- Holds a circuit breaker on a 35 mm rail with 1 mm flanges. It snaps on by pressing and is drawn down with a 5.5 × 1 mm blade.
- Datum: lower edge of the rail, and the front face of its flange.
- The case gives a passage 11.8 mm wide and 5.5 mm deep behind that face. Side grooves widen it to 15.0 mm from 3.1 to 19.1 mm below the edge, reaching 4.3 mm back.
- From 0.5 to 3.0 mm below the edge, two lugs leave only 8.0 mm between them.
- A spring, 3.4 mm outside and 2.5 mm inside, stands on a fixed peg 14.6 mm below the edge, 2.0 mm behind the face. The peg is 3.2 mm wide and 1.6 mm high. At 10 mm long the spring pushes up with 4.8 N, rising 2 N/mm.
- The blade levers on a case edge 21.7 mm below the rail's edge and 5.5 mm in front of the face.
- Indoor use; 500,000 a year.

The latch slides in plastic grooves under a light spring, so I mould it in acetal, which runs well without grease. Guides 14.6 mm wide and 13.8 mm high leave 2.2 mm of travel in the grooves.

The nose is 7.6 mm wide to pass the lugs and stands up to 1.85 mm above the rail's edge, less than the travel, so it can clear the flange. A ramp of about 45° on its back lets the rail push it down. On its front a 45° wedge meets the flange's edge and takes up the slack, which leaves 1.3 mm of overlap.

The spring sits in a window 3.7 mm wide, open from the rear so that it can go in last, with a small spigot at the top. Pockets beside the window bring the thick body down to walls of about 1.2 mm. A 6 by 2 mm slot in the tail takes the blade.

The model, in CadQuery:

```python
"""Rail latch. Drawn from the rail's side: X across the breaker, Y up, Z to the front.

The origin lies 23.1 mm below the rail's lower edge and 1.5 mm behind the front face
of its flange, with the latch at the top of its travel.
"""

import math

import cadquery as cq

SIDES = (1, -1)
DRAFT = 0.6
PLAY = 0.1
WALL = 1.2
SEAM = 4
FLOOR = 7.5
SEAT_X, HOOK_Y, RAIL, FLANGE = 5.5, 58.1, 35, 1  # rail EN 60715 TH 35
LATCH_HALF = 5.75
RAIL_PART_X = 4
RAIL_SPRING_X = 3.5
GUIDE_Y, PEG_Y = (6.2, 20), 8.5  # its guides, and the seat of its spring
PRY_Y = (3.2, 5.2)
RAIL_SPRING = (0.45, 3.4, 8, 12.4, 10)


def area(x0, x1, y0, y1, z=0, grow=0):
    """A rectangle at height z, widened by grow on every side."""
    center = ((x0 + x1) / 2, (y0 + y1) / 2, z)
    return cq.Workplane("XY", origin=center).rect(x1 - x0 + 2 * grow, y1 - y0 + 2 * grow)


def widening(depth):
    """How far a drafted wall moves over a depth."""
    return abs(depth) * math.tan(math.radians(DRAFT))


def drafted_pocket(x0, x1, y0, y1, z, depth):
    """A pocket that widens from its floor at z up to its mouth."""
    grow = 2 * widening(depth)
    return (
        area(x0, x1, y0, y1, z)
        .workplane(offset=depth)
        .rect(x1 - x0 + grow, y1 - y0 + grow)
        .loft(combine=False)
    )


def rail_latch_pockets():
    seat, floor, top = SEAT_X - PLAY - RAIL_PART_X, 1.65 - RAIL_PART_X, PEG_Y + RAIL_SPRING[4]
    pockets = area(-2.6, 2.6, top + WALL, top + 3.1, floor + 1).extrude(seat - floor - 1)
    for side in SIDES:
        x0, x1 = sorted((side * 3, side * 4.6))
        pockets = pockets.union(drafted_pocket(x0, x1, PEG_Y - 1.8, top, floor, seat - floor))
    # for the screwdriver
    return pockets.union(drafted_pocket(-3, 3, *PRY_Y, -RAIL_PART_X, seat + RAIL_PART_X))


seat, edge, z0 = SEAT_X - PLAY - RAIL_PART_X, HOOK_Y - RAIL, 0.3 - RAIL_PART_X
body = (-LATCH_HALF, LATCH_HALF, 0, GUIDE_Y[1])
neck = (0.2 - SEAM, SEAM - 0.2, 0, edge + 2.5)
lower = area(*body).extrude(z0, taper=DRAFT).union(area(*neck).extrude(z0, taper=DRAFT))
upper = area(*body).extrude(seat).union(area(*neck).extrude(seat))

# tail, ramp, the nose that goes behind the rail's flange and the wedge that presses on its edge
grip = SEAT_X - FLANGE - PLAY - RAIL_PART_X
profile = (
    cq.Workplane("ZY")
    .polyline([
        (z0, 1.2), (-1.4, 1.1), (-0.3, 0.1), (seat, 0.1), (seat, edge - 0.35),
        (grip, edge + 0.65), (grip, edge + 1.6), (0, edge + 1.85), (z0, edge - 1.9),
    ])
    .close()
    .extrude(LATCH_HALF + 1, both=True)
)
latch = lower.union(upper).intersect(profile)

# guides
latch = latch.union(area(-FLOOR + 0.2, FLOOR - 0.2, *GUIDE_Y).extrude(WALL + 0.15 - RAIL_PART_X))
latch = latch.cut(rail_latch_pockets())

top = PEG_Y + RAIL_SPRING[4]
for depth in (seat, z0):
    # the spring goes in last, through this window
    window = area(-1.85, 1.85, PEG_Y - 1.8, top, depth, widening(depth)).extrude(-depth, taper=DRAFT)
    latch = latch.cut(window)

# its spigot
spigot = cq.Workplane("XY", origin=(0, top - 0.5, RAIL_SPRING_X - RAIL_PART_X)).box(1.6, 1.4, 1.6)
result = latch.union(spigot)
```
